- Closes the underside of a small ball head for phones, and joins the head to its post.
- Head's housing: 26 mm outside, with an M18 × 1 thread running 7 mm up from its lower face.
- Inside, a locking wedge of 15 mm diameter slides across the plug's upper face, which must lie 6 mm above the housing's lower face.
- Post: 1/4-20 UNC stud, 8.5 mm long from a 12 mm shoulder, with its first 2 mm unthreaded. It must not reach the wedge.
- Locking the ball pushes the plug out of the housing with up to 600 N.
- Visible and handled; closed once in assembly.
- 100,000 a year.

The plug is turned from 6061-T6 aluminium and anodised black. One piece carries both threads on a common axis.

Its flange is 26 mm across, flush with the housing, and 3 mm thick. Above it the body rises 6 mm to the wedge's sliding face, so the plug is 9 mm high in all. The post's 8.5 mm stud therefore stops 0.5 mm below the wedge, with about 6.5 mm of thread engaged, one stud diameter.

The M18 × 1 thread is 4.5 mm long, after a 1.5 mm relief that lets the flange close tight. It has roughly 120 mm² in shear, so 600 N gives 5 MPa. Thread locker keeps it shut when the user unscrews the post.

The lower rim has a 0.8 mm chamfer for the hand, and the thread a 0.6 mm one for starting.

CAD program (OpenSCAD, mm):

```openscad
// Base plug. z = 0 is the underside of its flange, 3 mm below the housing's lower face.

$fn = 96;

UNC = 6.35;
HEAD_D = 26;
BASE_T = 3;
BASE_THREAD = 18;
BASE_RELIEF = 1.5;
BASE_H = 9;
DISC_EDGE = 0.8;
EDGE = 0.3;

r = HEAD_D / 2;
thread = BASE_THREAD / 2;

// half section of (radius, z) points, revolved about z
module plug() {
    rotate_extrude()
        polygon([
            [UNC / 2, 0],
            [r - DISC_EDGE, 0],
            [r, DISC_EDGE],
            [r, BASE_T - EDGE],
            [r - EDGE, BASE_T],
            [thread - 0.7, BASE_T],
            [thread - 0.7, BASE_T + BASE_RELIEF],
            [thread, BASE_T + BASE_RELIEF],
            [thread, BASE_H - 0.6],
            [thread - 0.6, BASE_H],
            [UNC / 2, BASE_H],
        ]);
}

plug();
```
